Lid of a pool robot's sealed pump box, 20,000 a year, tight at 2 m in chlorinated water. With x from the centre plane, y rearward and z up, the housing's flange lies at z = 150 round (-39, 118), (57, 118), (57, 150), (39, 150), (39, 198), (±55, 198), (±55, 261) and (-39, 198), with 3.5 mm screws at (±59, 195), (±44, 168), (49, 112), (21, 111), (-22, 113), (±44, 266) and (0, 266). A 3.5 mm sealing cord lies in a groove in that flange, from 1.3 mm outside the outline to 3.5 mm inside it, and the groove's inner wall rises 2 mm into the lid to locate it. A motor hangs at (0, 154), face at z = 189: pilot 25 mm, four screws on 64 mm, 8 mm shaft upward through a 19 x 7 mm seal. Sockets face sideways at y = 134, z = 170: M12x1.5 at x = 62, M16x1.5 at x = -44. An M12x1.5 valve sits at (0, 240), z = 192. Inside, a board hangs at z = 179.6 on 70 x 44 mm centres about (0, 229.5), above a 93 x 42 mm battery ending at z = 163. Four screws at (±33, 124) and (±24, 206), z = 201, hang the unit from the roof.

Motor, board and sockets all hang from this lid, so it is a deep ABS moulding with walls of about 3 mm. At 2 m the water presses with 0.02 MPa. Across the 72 mm span that gives about 0.5 x 0.02 x 72²/3² = 6 MPa, before the bosses stiffen the roof.

No screw may open a way into the dry side. The motor's screws therefore enter from inside, into bosses that stay closed at the top with 2 mm left. The four roof posts are blind from above in the same way. The motor's pilot and the shaft seal's seat share one axis in this one piece, which keeps the seal centred on the shaft.

Local bosses give the two sockets and the valve enough depth of thread, which is tapped after moulding. The board hangs from four pillars. Ribs at each end form a cradle over the battery's upper frame and hold it down and sideways. The rim is a flat flange, because the seal needs a plain face.

The part in build123d (millimetres):

```python
"""Pump lid."""

import math
from build123d import *

DRAFT = 1.0
PILOT = 2.7
BOSS = 7.6
SMALL_PILOT = 2.3
SMALL_BOSS = 6.2
PUMP_Y = 154
PUMP = [(-39, 118), (57, 118), (57, 150), (39, 150), (39, 198), (55, 198), (55, 261), (-55, 261), (-55, 198), (-39, 198)]
PUMP_R = 7
PUMP_WALL = 3
PUMP_Z = 150
FLANGE_OUT = 2.8
LID_Z = 192
PUMP_LUGS = [(59, 195), (-59, 195), (44, 168), (-44, 168), (49, 112), (21, 111), (-22, 113)]
REAR_LUGS = [(44, 266), (0, 266), (-44, 266)]
LID_POSTS = [(33, 124), (24, 206)]
LID_POST_Z = 201
BOX_X = 53
BOX_Y = (200, 259)
BOX_Z = 89
RELIEF, RELIEF_BOSS = (0, 240), (17, 8)
LEAD_Y, LEAD_Z, DRIVE_PLUG_X, PORT_PLUG_X = 134, 170, 62, -44
DRIVE_PLUG, PORT_PLUG = (12, 14, 19, 15, 6), (16, 26, 36, 28, 10)  # thread in the lid, coupling thread; the nut's diameter, length and ribs
MOTOR_PCD = 64
MOTOR_PILOT = 25
PUMP_SEAL = (19, 7)
PACK, PACK_FRAME, PACK_Y, PACK_PAD = (93, 42, 69), 8, 229.5, (80, 35, 3)  # nine 18650 cells between two end frames, on a foam pad
PACK_Z = BOX_Z + PUMP_WALL + PACK_PAD[2] * 2 / 3
BOARD, BOARD_Y, BOARD_Z, BOARD_HOLES = (78, 52, 1.6), 229.5, 178, (70, 44)
ACROSS = Plane.YZ


def rect(x0, x1, y0, y1):
    return [(x0, y0), (x1, y0), (x1, y1), (x0, y1)]


def whole(half):
    """A list of points and their mirror images, in order round the outline."""
    return [*half, *((-p[0], *p[1:]) for p in half[::-1] if p[0])]


def polar(r, angle):
    return r * math.cos(math.radians(angle)), r * math.sin(math.radians(angle))


def slope(angle):
    return math.tan(math.radians(angle))


def outline(points, r=0, inset=0):
    """A closed anticlockwise polygon, moved in by inset, with corners of radius r (one, or one for each corner)."""
    corners, radii = [], r if isinstance(r, (list, tuple)) else [r] * len(points)
    for a, b, c, radius in zip([points[-1], *points], points, [*points[1:], points[0]], radii):
        u, v = (Vector(b) - Vector(a)).normalized(), (Vector(c) - Vector(b)).normalized()
        turn = math.atan2(u.cross(v).Z, u.dot(v))
        inward = Vector(0, 0, 1).cross(u + v).normalized()
        at = Vector(b) + inward * inset / math.cos(turn / 2)
        radius = radius and max(radius - math.copysign(1, turn) * inset, 0.5)
        leg, sag = radius * abs(math.tan(turn / 2)), math.copysign(radius / math.cos(turn / 2) - radius, turn)
        corners.append([at - u * leg, at + inward * sag, at + v * leg] if radius else [at])
    edges = []
    for this, following in zip(corners, [*corners[1:], corners[0]]):
        edges += [Edge.make_three_point_arc(*this)] if len(this) == 3 else []
        edges.append(Edge.make_line(this[-1], following[0]))
    return Wire(edges)


def prism(points, z0, z1, r=0, inset=0, draft=DRAFT, on=Plane.XY):
    """The outline at z0, drawn to z1 with draft: it narrows on the way, or widens if the draft is negative."""
    ends = ((z0, inset), (z1, inset + abs(z1 - z0) * slope(draft)))
    if not draft:
        return on * Solid.extrude(Pos(Z=z0) * Face(outline(points, r, inset)), (0, 0, z1 - z0))
    return on * Solid.make_loft([Pos(Z=z) * outline(points, r, by) for z, by in ends], ruled=True)


def cone(at, z0, z1, d, draft=DRAFT, on=Plane.XY):
    """A boss or hole of diameter d at z0 that runs to z1 with draft."""
    foot, length = Plane((*at, z0), x_dir=(1, 0, 0), z_dir=(0, 0, z1 - z0)), abs(z1 - z0)
    return on * (Solid.make_cone(d / 2, d / 2 - length * slope(draft), length, foot) if draft else Solid.make_cylinder(d / 2, length, foot))


def pin(at, z0, z1, d, on=Plane.XY):
    return cone(at, z0, z1, d, 0, on)


def pilot(at, mouth, end, d=PILOT, on=Plane.XY):
    """A hole for a thread-forming screw, with the least draft that frees its core pin."""
    return cone(at, mouth, end, d + 0.2, 0.55, on)


def section(profile):
    """A half section (radius, height) to be revolved about z."""
    return Face(Wire.make_polygon([(r, 0, z) for r, z in profile]))


def turned(profile, at=(0, 0), on=Plane.XY):
    return on * (Pos(*at) * Solid.revolve(section(profile), 360, Axis.Z))


def both(*solids):
    return [*solids, *(s.mirror(Plane.YZ) for s in solids)]


def cut(solids):
    add(solids, mode=Mode.SUBTRACT)


ALL_LUGS = PUMP_LUGS + REAR_LUGS
MOTOR_SCREWS = [tuple(Vector(0, PUMP_Y) + polar(MOTOR_PCD / 2, 45 + 90 * k))[:2] for k in range(4)]
BOARD_SCREWS = [(sx * BOARD_HOLES[0] / 2, BOARD_Y + sy * BOARD_HOLES[1] / 2) for sx in (1, -1) for sy in (1, -1)]
PACK_RIBS = (PACK_Y - 11.7, PACK_Y + 11.7)
MOTOR_FACE = LID_Z - PUMP_WALL


def towards(lug, inset=1.5):
    """The point of the housing's rim that lies nearest to a lug, a little inside it."""
    rim = outline(PUMP, PUMP_R, inset)
    return tuple(rim.closest_points(Vector(lug))[0])[:2]


def strip(a, b, width):
    side = Vector(0, 0, 1).cross(Vector(b) - Vector(a)).normalized() * width / 2
    return [tuple(p)[:2] for p in (Vector(a) - side, Vector(b) - side, Vector(b) + side, Vector(a) + side)]


def pack_plan(play):
    return rect(-PACK[0] / 2 - play, PACK[0] / 2 + play, PACK_Y - PACK[1] / 2 - play, PACK_Y + PACK[1] / 2 + play)


tapped = True

axis, (seal_d, seal_w), lead, pack_top = (0, PUMP_Y), PUMP_SEAL, (LEAD_Y, LEAD_Z), PACK_Z + PACK[2]
with BuildPart() as lid:
    add(prism(PUMP, PUMP_Z, LID_Z, PUMP_R))
    fillet(lid.edges().group_by(Axis.Z)[-1], 2)
    add([prism(PUMP, PUMP_Z, PUMP_Z + PUMP_WALL, PUMP_R, -FLANGE_OUT), *(cone(at, PUMP_Z, PUMP_Z + 14, BOSS + 0.6) for at in ALL_LUGS), *(prism(strip(at, towards(at), 2.6), PUMP_Z, PUMP_Z + 13) for at in ALL_LUGS)])
    add([cone(axis, LID_Z - 1, LID_Z + 1.4 + seal_w, seal_d + 5.4), cone(axis, LID_Z - 1, LID_Z + 1.5, MOTOR_PILOT + 4), *(cone(at, LID_Z - 2, LID_POST_Z, BOSS + 0.4) for at in whole(LID_POSTS))])
    add([cone(at, LID_Z - 2, LID_POST_Z - 0.3, BOSS + 0.4) for at in MOTOR_SCREWS])  # blind: the motor is screwed on from the dry side
    add([cone(lead, DRIVE_PLUG_X, DRIVE_PLUG_X - 7, 18, -DRAFT, ACROSS), cone(lead, PORT_PLUG_X, PORT_PLUG_X + 7, 22.5, -DRAFT, ACROSS)])
    with BuildPart(mode=Mode.SUBTRACT):
        add(prism(PUMP, PUMP_Z, MOTOR_FACE, PUMP_R, PUMP_WALL + 0.2))
        cut([*(cone(at, BOARD_Z + BOARD[2], LID_Z, SMALL_BOSS, -DRAFT) for at in BOARD_SCREWS), cone(RELIEF, LID_Z - RELIEF_BOSS[1], LID_Z, RELIEF_BOSS[0], -DRAFT)])
        x, low = BOARD[0] / 2 + 2, pack_top - PACK_FRAME + 1  # a cradle at each end of the pack holds its upper frame down and sideways
        ribs = [rect(x, x + 1.5, BOX_Y[0] - 4, BOX_Y[1] + 1), *(rect(x + 1, BOX_X + 1, y - 0.75, y + 0.75) for y in PACK_RIBS)]
        cut(both(*(prism(rib, low, LID_Z, draft=-0.6) - prism(pack_plan(0.3), pack_top, low, draft=-5) for rib in ribs)))
    cut(turned([(0, MOTOR_FACE - 1), (MOTOR_PILOT / 2 + 0.1, MOTOR_FACE - 1), (MOTOR_PILOT / 2 + 0.1, MOTOR_FACE + 2), (5.5, MOTOR_FACE + 2), (5.5, LID_Z + 1), (seal_d / 2, LID_Z + 1), (seal_d / 2, LID_Z + 0.8 + seal_w), (seal_d / 2 + 0.5, LID_Z + 1.5 + seal_w), (0, LID_Z + 1.5 + seal_w)], axis))
    cut([*(pilot(at, PUMP_Z, PUMP_Z + 15) for at in ALL_LUGS), *(pilot(at, LID_POST_Z, LID_Z - 0.8) for at in whole(LID_POSTS)),
         *(pilot(at, BOARD_Z, MOTOR_FACE - 0.5, SMALL_PILOT) for at in BOARD_SCREWS), *(pilot(at, MOTOR_FACE, LID_POST_Z - 2.3) for at in MOTOR_SCREWS)])
    for x, deep, d in ((DRIVE_PLUG_X, -12, DRIVE_PLUG[0]), (PORT_PLUG_X, 12, PORT_PLUG[0])):  # M12x1.5 and M16x1.5
        cut(pin(lead, x, x + deep, d, ACROSS) if tapped else cone(lead, x, x + deep, d - 1.6, on=ACROSS))
    cut(pin(RELIEF, LID_Z, BOARD_Z, 12) if tapped else cone(RELIEF, LID_Z, BOARD_Z, 10.4))  # M12x1.5

result = lid.part
```
